This part joins an air cylinder to the gear head of a screwdriving drive, 300 a year. From the head's rear face, rearward positive, the head offers a 28 mm pilot bore 5 mm deep and then an M26x1.5 thread; a 4 mm spacer ring lies on the face, and is faced to suit, by 0.75 mm either way at most, so that the tightened part's air fitting points past the neighbours. The cylinder tube, 36 mm outside, begins at 56 mm with a 34.4 mm mouth and an M34x1 thread, and the rod's bush, 23 mm across, seats at 68 mm with a 20.44 mm pilot, an O-ring and an M20x1 thread, reaching 12 mm forward in all. A coupling 16.2 mm across passes through the middle, and the room round it must breathe filtered air. Return air at 4 bar comes through a G1/8 fitting to the tube outside the bush. The part is tightened with 30 N m and has 27 mm of radius to itself.

Three threads and their pilots must share an axis, and the outside is round, so I turn the collar from 6061-T6 bar and mill the rest. It is 46 mm across, with a 17 mm bore that clears the coupling.

The front has a 27.97 mm pilot and 10 mm of M26 thread. The rear spigot carries an O-ring groove ahead of its M34 thread, and inside it is the socket for the bush.

The G1/8 port sits 39 mm behind the head on a flat spot face, so a fitting seals squarely. Its hole stops 2 mm short of the bore, and its floor must be milled flat: the point of an 8.8 mm drill is 2.6 mm long and would break through. A 3.2 mm channel, drilled from the rear face at 12.8 mm radius, leads the air back between the bush's thread and the tube's. Opposite the port an M5 hole does open into the bore and takes a breather. Two flats, 41 mm across and 15 mm wide, take the spanner.

CAD program (CadQuery, mm):

```python
"""Cylinder collar. z = 0 is the head's rear face and z points forward, so the brief's rearward places are negative here."""

import cadquery as cq

SLIP = 0.03  # play of a pilot or a pin
EDGE = 0.5  # edge break and lead-in
ROOT = 0.4  # radius in a turned shoulder
COARSE = {3: 0.5, 4: 0.7, 5: 0.8, 6: 1, 8: 1.25}  # ISO 261 pitches
FINE = 1  # pitch of the tube and rod bush threads
TAP_SINK = 0.4  # countersink beyond a thread's radius
COLLAR_D, COLLAR_LENGTH, COLLAR_CHAMFER = 46, 56, 1.5
NECK_LENGTH = 4
COLLAR_FLATS, COLLAR_FLAT_FROM, COLLAR_FLAT_TO, COLLAR_FLAT_TURN = 41, 10, 25, -10
COLLAR_PILOT_D, COLLAR_PILOT, COLLAR_RELIEF = 28, 4, (23.7, 3)
COLLAR_THREAD = 26
COLLAR_SPIGOT = 17
COLLAR_BORE = 17
TUBE_THREAD, TUBE_SPIGOT = 34, 12  # its crests clear the piston's lips
BUSH_THREAD, BUSH_SPIGOT = 20, 12
LAND = 1.5
SEALED = {TUBE_THREAD: (34.4, 32, 2.5), BUSH_THREAD: (20.5, 19, 1.5)}  # the socket's mouth, the groove's root and its width
MOUTH_DEPTH, RELIEF_OVER, RELIEF_WIDTH = 5, 0.3, 2
PORT_D = 9.728
PORT_DRILL = 8.8
PORT_THREAD = 8
PORT_AT, PORT_SPOT_D, PORT_SPOT_R, PORT_DEPTH = 39, 18, 21, 10.5  # return port in the collar
CHANNEL_D, CHANNEL_R, CHANNEL_DEPTH = 3.2, 12.8, 26.5
BREATHER_THREAD = 5
BREATHER_SPOT_D, BREATHER_TAPPED = 10, 7
BUSH_Y = -COLLAR_LENGTH - TUBE_SPIGOT


def ring(inner_d, outer_d, z, width):
    """A plain ring or groove that starts at z."""
    return cq.Workplane("XY", origin=(0, 0, z)).circle(outer_d / 2).circle(inner_d / 2).extrude(width)


TUBE_MOUTH, GLAND_ROOT, GLAND_WIDTH = SEALED[TUBE_THREAD]
BUSH_MOUTH = SEALED[BUSH_THREAD][0]
SOCKET_END = BUSH_Y + BUSH_SPIGOT + 1
BREATHER_DEPTH = PORT_SPOT_R - COLLAR_BORE / 2 + 1

# Radii of the turned outline
collar_r = COLLAR_D / 2
tube_r = TUBE_THREAD / 2
seal_r = TUBE_MOUTH / 2 - SLIP
pilot_r = (COLLAR_PILOT_D - SLIP) / 2
thread_r = COLLAR_THREAD / 2
bore_r = COLLAR_BORE / 2
socket_r = (BUSH_THREAD - FINE) / 2
mouth_r = BUSH_MOUTH / 2

collar = (
    cq.Workplane("XZ")
    # Tube spigot
    .moveTo(tube_r - 0.8, BUSH_Y)
    .lineTo(tube_r, BUSH_Y + 0.8)
    .lineTo(tube_r, -COLLAR_LENGTH - LAND - GLAND_WIDTH / 2)
    .lineTo(seal_r, -COLLAR_LENGTH - LAND - GLAND_WIDTH / 4)
    .lineTo(seal_r, -COLLAR_LENGTH - ROOT)
    .tangentArcPoint((ROOT, ROOT))
    # Collar
    .lineTo(collar_r - COLLAR_CHAMFER, -COLLAR_LENGTH)
    .lineTo(collar_r, -COLLAR_LENGTH + COLLAR_CHAMFER)
    .lineTo(collar_r, -NECK_LENGTH - COLLAR_CHAMFER)
    .lineTo(collar_r - COLLAR_CHAMFER, -NECK_LENGTH)
    # Pilot and front thread
    .lineTo(pilot_r + ROOT, -NECK_LENGTH)
    .tangentArcPoint((-ROOT, ROOT))
    .lineTo(pilot_r, COLLAR_PILOT - EDGE)
    .lineTo(pilot_r - EDGE, COLLAR_PILOT)
    .lineTo(thread_r, COLLAR_PILOT)
    .lineTo(thread_r, COLLAR_SPIGOT - 1.2)
    .lineTo(thread_r - 1.2, COLLAR_SPIGOT)
    # Bore and rod bush socket
    .lineTo(bore_r + EDGE, COLLAR_SPIGOT)
    .lineTo(bore_r, COLLAR_SPIGOT - EDGE)
    .lineTo(bore_r, SOCKET_END)
    .lineTo(socket_r, SOCKET_END)
    .lineTo(socket_r, BUSH_Y + MOUTH_DEPTH + 0.7)
    .lineTo(mouth_r, BUSH_Y + MOUTH_DEPTH)
    .lineTo(mouth_r, BUSH_Y + 0.3)
    .lineTo(mouth_r + 0.3, BUSH_Y)
    .close()
    .revolve(360, (0, 0, 0), (0, 1, 0))
)

# O-ring groove, thread relief, socket thread and its run-out groove
collar = (
    collar
    .cut(ring(GLAND_ROOT, TUBE_THREAD + 1, -COLLAR_LENGTH - LAND - GLAND_WIDTH, GLAND_WIDTH))
    .cut(ring(COLLAR_RELIEF[0], COLLAR_THREAD + EDGE, COLLAR_PILOT, COLLAR_RELIEF[1]))
    .cut(ring(BUSH_THREAD - FINE - 1, BUSH_THREAD, BUSH_Y + MOUTH_DEPTH, BUSH_SPIGOT + 1 - MOUTH_DEPTH))
    .cut(ring(COLLAR_BORE - 0.5, BUSH_THREAD + RELIEF_OVER, SOCKET_END, RELIEF_WIDTH))
)

# Two spanner flats, square to y before the turn
flats = (
    cq.Workplane("XY", origin=(0, 0, -COLLAR_FLAT_TO))
    .polarArray(COLLAR_FLATS, 90 + COLLAR_FLAT_TURN, 360, 2)
    .rect(COLLAR_FLATS, 2 * COLLAR_FLATS)
    .extrude(COLLAR_FLAT_TO - COLLAR_FLAT_FROM)
)
collar = collar.cut(flats)

# The return port, and the channel that leads from it to the rod side of the piston
port_place = cq.Workplane(cq.Plane(origin=(-PORT_SPOT_R, 0, -PORT_AT), xDir=(0, 1, 0), normal=(-1, 0, 0)))
collar = (
    collar
    .copyWorkplane(port_place)
    .circle(PORT_SPOT_D / 2)
    .cutBlind(COLLAR_D / 2)
    .copyWorkplane(port_place)
    .cskHole(PORT_D, PORT_D + 2 * 0.3, 90, PORT_THREAD)
    .copyWorkplane(port_place)
    .hole(PORT_DRILL, PORT_DEPTH)
)
channel = cq.Workplane("XY", origin=(-CHANNEL_R, 0, BUSH_Y)).circle(CHANNEL_D / 2).extrude(CHANNEL_DEPTH)
collar = collar.cut(channel)

# The breather
breather_place = cq.Workplane("YZ", origin=(PORT_SPOT_R, 0, -PORT_AT))
collar = (
    collar
    .copyWorkplane(breather_place)
    .circle(BREATHER_SPOT_D / 2)
    .cutBlind(COLLAR_D / 2)
    .copyWorkplane(breather_place)
    .cskHole(BREATHER_THREAD, BREATHER_THREAD + 2 * TAP_SINK, 90, BREATHER_TAPPED)
    .copyWorkplane(breather_place)
    .hole(BREATHER_THREAD - COARSE[BREATHER_THREAD], BREATHER_DEPTH)
)

result = collar
```
